- Joins a removable arm, which holds up a wagon's supply cable, to a fixed post.
- Heights are from the floor. The post is a 40 × 40 mm steel tube with corners of 6 mm radius. It has cross holes for M10 bolts at 1,610 and 1,900, running front to back.
- The arm is a 42 mm round tube. It stands alongside the post, to its right and as close as practical, and is straight from 1,600 to 1,974 before it bends away.
- The cable may tug with 300 N in any direction, at a height of 3.04 m.
- The arm comes off for transport and must go back at the same angle.
- Outdoors at times, and damp. 30 a year.

To return at the same angle, the arm must locate on the post's flat sides and not on friction. A channel does that: 4 mm S235 folded into a U, 40.4 mm wide inside, which slides over the post with 0.4 mm of play. That holds for a post of exactly 40 mm: such tube may be 0.5 mm oversize, and then would not go in. So measure each batch of posts before folding, and make the channel 0.4 mm wider inside than the widest. Its legs cover the post's full 40 mm depth. The inside bends have a radius of 4 mm, smaller than the post's corners, so the post seats against the back.

The arm is welded to the outside of that back, only 4 mm from the post.

The channel is 390 mm long, from 1,560 to 1,950, which leaves 50 mm beyond each bolt and stops short of the arm's bend. The bolts are 290 mm apart, so a tug of 300 N loads the upper one with 300 × (3,040 − 1,610) / 290 = 1.5 kN. On two 4 mm legs that is 18 MPa of bearing pressure.

The 10.5 mm holes go through both legs. Legs this deep and close together need a gooseneck punch for the second fold.

The model, in OpenSCAD:

```openscad
// Mast clamp.

$fn = 96;
eps = 0.01;

MAST = [40, 40, 3];
CLAMP_Z = [1560, 1950];
CLAMP_BOLTS = [1610, 1900];

thickness = 4;
radius = 4;  // inside the bends
bolt_d = 10.5;
open_y = -20;
half = MAST[0] / 2 + 0.2;

// A flat-bottomed outline from y = bottom to y = top, its two top corners rounded.
module arch(half_width, bottom, top, r) {
    hull() {
        translate([-half_width, bottom])
            square([2 * half_width, top - r - bottom]);
        for (side = [-1, 1])
            translate([side * (half_width - r), top - r])
                circle(r);
    }
}

// The section of the folded sheet, open towards -y.
module folded() {
    difference() {
        arch(half + thickness, open_y, MAST[1] / 2 + thickness, radius + thickness);
        arch(half, open_y - eps, MAST[1] / 2, radius);
    }
}

module mast_clamp() {
    difference() {
        translate([0, 0, CLAMP_Z[0]])
            linear_extrude(CLAMP_Z[1] - CLAMP_Z[0])
                folded();
        for (z = CLAMP_BOLTS)
            translate([0, 0, z])
                rotate([0, 90, 0])
                    cylinder(d = bolt_d, h = 2 * (half + thickness + eps), center = true);
    }
}

mast_clamp();
```
